Screws pull a nylon mast socket against an aluminium post on a boat. The nylon itself cannot hold the threads, so a separate threaded part has to sit inside it.

- Two M5 stainless screws, one above the other, 18 mm apart. They pass 5.5 mm holes in the nylon.
- Each is tightened to 2 kN.
- The nylon should not carry more than 15 MPa for long.
- Room: an open channel for the mast runs 6.8 mm to one side of the screws' axes, and some nylon must remain before it. A 6 mm dowel sits 24 mm above the upper screw.
- The part goes in from below, and must not turn while the screws are tightened from the far side.
- It stays wet with salt water, and the screws must still come out after years.
- 80 a year.

One bar for both screws cannot turn, and it spreads their pull better than two nuts. At 10 × 38 mm, less the two 5.5 mm holes in the nylon, it bears on 332 mm². The two screws' 4 kN then press the nylon to 12 MPa, under the 15 allowed.

The width is held to 10 mm by the mast's channel: the bar's edge is 5 mm from the screws' axes, which leaves 1.8 mm for the fit and a thin wall. The length supplies the area instead. It reaches 10 mm past each screw and stays clear of the dowel.

The bar is 5 mm thick, one thread diameter. Phosphor bronze resists salt water and does not seize on stainless screws as a stainless bar might. Blanks are laser cut from plate with 1 mm corners that help them into the slot, then drilled and tapped.

CAD program (build123d, mm):

```python
"""Nut bar."""

from build123d import *

NUT_T = 5
SOCKET_BOLTS = [(x, z) for x in (-15, 15) for z in (124, 106)]
NUT_BAR = (10, 38)
NUT_BAR_Z = sum(z for _, z in SOCKET_BOLTS) / len(SOCKET_BOLTS)
NUT_BAR_HOLES = [(0, z - NUT_BAR_Z) for _, z in SOCKET_BOLTS[:2]]
size = NUT_BAR
holes = NUT_BAR_HOLES

with BuildPart() as plate:
    with BuildSketch():
        RectangleRounded(*size, 1)
        with Locations(*holes):
            Circle(2.5, mode=Mode.SUBTRACT)  # M5
    extrude(amount=NUT_T)

result = plate.part
```
